A lead screw raises a crawler's camera platform. This part holds the screw's driven end to the platform and takes its thrust: 800 N at motor peak, either way.

Datum: the joint with the motor housing, on the screw's axis; x runs forward.
- Platform: flat underside 17 mm above the axis, with M4 clearance holes at x = 7 and 16.5, 16 mm each side.
- Screw: 10 mm, stepping to 8 mm at x = 16. A lock nut bears at x = 0.
- Bought: two angular contact bearings 8 × 22 × 7, one pressure shaft seal 10 × 22 × 6, rated for 5 bar.
- Motor housing: 24 mm bore, M4 screws 18.5 mm each side, reaching 8.5 mm in.

Ahead is sewage at up to 1 bar; the housing must stay dry. A moving bar comes to x = 23.9, and a cable passes 26 mm below. 200 a year.

Thrust comes both ways, so the bearings sit back to back on a web inside one milled 6061 block. The screw's step leaves 2 mm for that web. At 800 N it shears at 800 / (π × 22 × 2) = 5.8 MPa.

The front bore is 13.5 mm deep and takes bearing and seal in one diameter; the rear bore is 7 mm deep. An 18.5 mm hole joins them. A groove round the rear bore, from 25 to 29.2 mm across, holds an O-ring against the motor housing.

The block is 46 mm wide and 34 mm high. Its 22.5 mm length stops 1.4 mm short of the moving bar. The thrust acts 17 mm below the platform. Over screw rows 9.5 mm apart that makes 1.4 kN, or 0.7 kN on each M4 of the loaded pair.

The part in build123d (millimetres):

```python
"""Thrust block. Its x axis is the screw's; x = 0 is its front, and x runs to the rear, against the brief's x: the joint with the motor housing is at x = 22.5. Two angular contact bearings lie back to back on its web, behind a seal."""

from build123d import *

SIDES = (-1, 1)  # left, right
PITCH = {2: 0.4, 2.5: 0.45, 3: 0.5, 4: 0.7, 5: 0.8, 6: 1, 8: 1.25}  # ISO 261 coarse threads
LEAD = 0.5  # lead-in of seats and shaft ends
TIGHT = 0.02  # interference of press fits
FINE_GROOVE_W = 2.1
FINE_GROOVE_DEPTH = 1.15
BEARINGS = {"6002": (15, 32, 9), "6902": (15, 28, 7), "708A": (8, 22, 7), "6800": (10, 19, 5)}
FRAME_ROOF = 17
THRUST_X = 3
THRUST_L = 22.5
THRUST_W = 46
THRUST_WEB = 2
BELL_RING_D = 25
THRUST_SCREWS, MOTOR_PLATE_SCREW_Y = [(x, s * 16) for x in (9, 18.5) for s in SIDES], 18.5
BELL_X = THRUST_X + THRUST_L
SHOULDER_X = BELL_X - THRUST_WEB - 2 * BEARINGS["708A"][2]
DOWN = (Align.CENTER, Align.CENTER, Align.MAX)
X = Vector(1, 0, 0)


def pose(point, z_dir, x_dir=None):
    return Plane(origin=point, z_dir=z_dir, **({"x_dir": x_dir} if x_dir else {})).location


def facing(normal, *points):
    """Places on a face, each with z along the face's outward normal."""
    return Locations(*[pose(p, normal) for p in points])


def outline(*corners, plane=Plane.XY):
    """A face through corners (u, v), or (u, v, radius) where one is rounded."""
    face = Face(Wire.make_polygon([c[:2] for c in corners]))
    for u, v, radius in (c for c in corners if len(c) == 3):
        face = face.fillet_2d(radius, [face.vertices().sort_by_distance((u, v, 0))[0]])
    return plane * (face if face.normal_at().Z > 0 else -face)


def sink(d, depth):
    Cylinder(d / 2, depth, align=DOWN, mode=Mode.SUBTRACT)


def mouth(d, lead):
    Cone(d / 2, d / 2 + lead, lead, align=DOWN, mode=Mode.SUBTRACT)


def seat(d, depth, lead=LEAD):
    sink(d, depth)
    mouth(d, lead)


def bearing_seat(size, depth=None, lead=LEAD, play=-TIGHT):
    seat(BEARINGS[size][1] + play, depth or BEARINGS[size][2], lead)


def tapped(d, engaged):
    """A blind thread for a screw that enters so far, with the tap's and the drill's overrun."""
    sink(d, engaged + 1.5 * PITCH[d])
    sink(d - PITCH[d], engaged + 3.2 * PITCH[d])


def thrust_plan():
    w = THRUST_W / 2
    return outline((-w, FRAME_ROOF), (-w, -FRAME_ROOF, 5), (w, -FRAME_ROOF, 5), (w, FRAME_ROOF), plane=Plane.YZ)


with BuildPart() as block:
    extrude(thrust_plan(), THRUST_L, dir=X)
    with facing(-X, (0, 0, 0)):
        bearing_seat("708A", SHOULDER_X - THRUST_X + BEARINGS["708A"][2])
        sink(18.5, THRUST_L)
    with facing(X, (THRUST_L, 0, 0)):
        bearing_seat("708A", lead=0.3)
    with BuildSketch(Plane.YZ.offset(THRUST_L)):
        Circle(BELL_RING_D / 2 + FINE_GROOVE_W)
        Circle(BELL_RING_D / 2, mode=Mode.SUBTRACT)
    extrude(amount=-FINE_GROOVE_DEPTH, mode=Mode.SUBTRACT)
    with facing(X, *[(THRUST_L, s * MOTOR_PLATE_SCREW_Y, 0) for s in SIDES]):
        tapped(4, 8.5)
    with Locations(*[(x - THRUST_X, y, FRAME_ROOF) for x, y in THRUST_SCREWS]):
        tapped(4, 6.5)

result = block.part
```
